- Holds six small cable plug pairs and ties down four cable bundles inside a robot's elbow, so that no pull reaches the contacts.
- Datum: midway between two M3 threads at y ±5 on a rib's face; x away from the rib, z up.
- The rib's lower edge is at z −7.5. Earth screws on the same face need Ø14 lands at y ±18.5, z −1.5.
- Room: y ±38, and x up to 59, where a cap closes the housing.
- Two bundles arrive from each side in y, under z −10, and are tied near x 13 at 21 and 28 mm from the middle.
- Plug pairs: three above and three below, at x 32, 42 and 52.
- Load: hand pull on the cables. Dry; 300 a year.

Everything hangs from two screws, so I use one angle: a short flange on the rib and a shelf reaching out under it. The flange is 20 mm wide, which passes between the earth screws' lands with 1.5 mm each side. The shelf's underside is at z −10, below the rib's edge.

Near the rib the shelf spreads into two wings, 60 mm across in all. Each wing has two slots, 7 x 3 mm, at 17.5 and 24.5 mm from the middle. One bundle is tied to the bar between the slots, the other to the strip outside them. Beyond the wings a tongue 16 mm wide runs out to x 56, and the plug pairs are tied above and below it.

The outline is cut by laser in 1.52 mm DC01 and bent once, so no tool is needed. The shelf's corners are rounded for the wires' sake, while the flange's two upper corners are square. The cut edges must be deburred before plating, as bundles and ties lie on them, and zinc plating keeps off rust.

The part in build123d (millimetres):

```python
"""Plug bracket. Hangs from the elbow's rib; the four bundles are tied under its wings, and their plug pairs to its tongue.
The origin is on the rib's face at the shelf's underside, 10 mm below the brief's datum: z here is the brief's z plus 10"""

from collections import namedtuple
from build123d import *

DOWN = (Align.CENTER, Align.CENTER, Align.MAX)


def back(x, z=0):
    """A face at that x which looks toward +x."""
    return Location(Plane.YZ.offset(x)) * Pos(0, z)


THIN_SHEET = 1.52
BRACKET_WIDTH = 20
RIB_FACE = 22
SHELF_HEIGHT, SHELF_FLANGE, SHELF_SCREWS = 30.5, 15, 10
SHELF_TONGUE = (56, 16)
SHELF_WINGS = (14, 60)
SHELF_SLOT = (7, 3)
WING_MIDDLE = 13
SLOT_OFFSET, SLOT_PITCH = 24.5, 7
AT_SHELF = Pos(RIB_FACE, 0, SHELF_HEIGHT)
Bolts = namedtuple("Bolts", "at points size length grip washers shallow", defaults=[(), False])
CLEARANCE = {2.5: 2.9, 3: 3.4, 4: 4.5, 5: 5.5}
HEAD = {3: 5.5, 4: 7, 5: 8.5, 8: 13}
BRACKET_HOLES = [(0, -5), (0, 5)]


def bracket_bolts(at):
    return Bolts(at, BRACKET_HOLES, 3, 6, THIN_SHEET)


PLUG_BRACKET = bracket_bolts(AT_SHELF * back(0, SHELF_SCREWS) * Rot(0, 0, 90))


def holes(at, points, diameter, depth):
    """Cuts holes from a face into the piece that is being built."""
    with Locations(*[at * Pos(x, y) for x, y in points]):
        Cylinder(diameter / 2, depth, align=DOWN, mode=Mode.SUBTRACT)


def clear(bolts, at=None, counterbore=0):
    """Cuts the clearance holes of a joint through what it clamps."""
    under_head = (at or bolts.at) * Pos(0, 0, bolts.grip)
    holes(under_head, bolts.points, CLEARANCE[bolts.size], bolts.grip)
    if counterbore:
        holes(under_head * Pos(0, 0, counterbore), bolts.points, HEAD[bolts.size] + 0.5, counterbore)


def shelf_plan(start):
    """The plug bracket's shelf from that x on: a neck, two wings with two slots for ties in each, and a tongue."""
    with BuildSketch() as plan:
        with Locations((start, 0)):
            Rectangle(WING_MIDDLE - start, BRACKET_WIDTH, align=(Align.MIN, Align.CENTER))
            Rectangle(SHELF_TONGUE[0] - start, SHELF_TONGUE[1], align=(Align.MIN, Align.CENTER))
        with Locations((WING_MIDDLE, 0)):
            Rectangle(*SHELF_WINGS)
        fillet(plan.vertices().filter_by(lambda v: v.X > start + 1), 1.5)
        with Locations(*[(WING_MIDDLE, side * y) for side in (-1, 1) for y in (SLOT_OFFSET, SLOT_OFFSET - SLOT_PITCH)]):
            RectangleRounded(*SHELF_SLOT, 1, mode=Mode.SUBTRACT)
    return plan.face()


bend = 2 * THIN_SHEET
with BuildPart() as bracket:
    with BuildSketch(Plane.XZ) as angle:
        Polygon((0, 0), (bend + 1, 0), (bend + 1, THIN_SHEET), (THIN_SHEET, THIN_SHEET), (THIN_SHEET, SHELF_FLANGE), (0, SHELF_FLANGE), align=None)
        fillet(angle.vertices().sort_by_distance((THIN_SHEET, THIN_SHEET))[0], THIN_SHEET)
        fillet(angle.vertices().sort_by_distance((0, 0))[0], bend)
    extrude(amount=BRACKET_WIDTH / 2, both=True)
    extrude(shelf_plan(bend), THIN_SHEET)
    clear(PLUG_BRACKET, AT_SHELF.inverse() * PLUG_BRACKET.at)

result = bracket.part
```
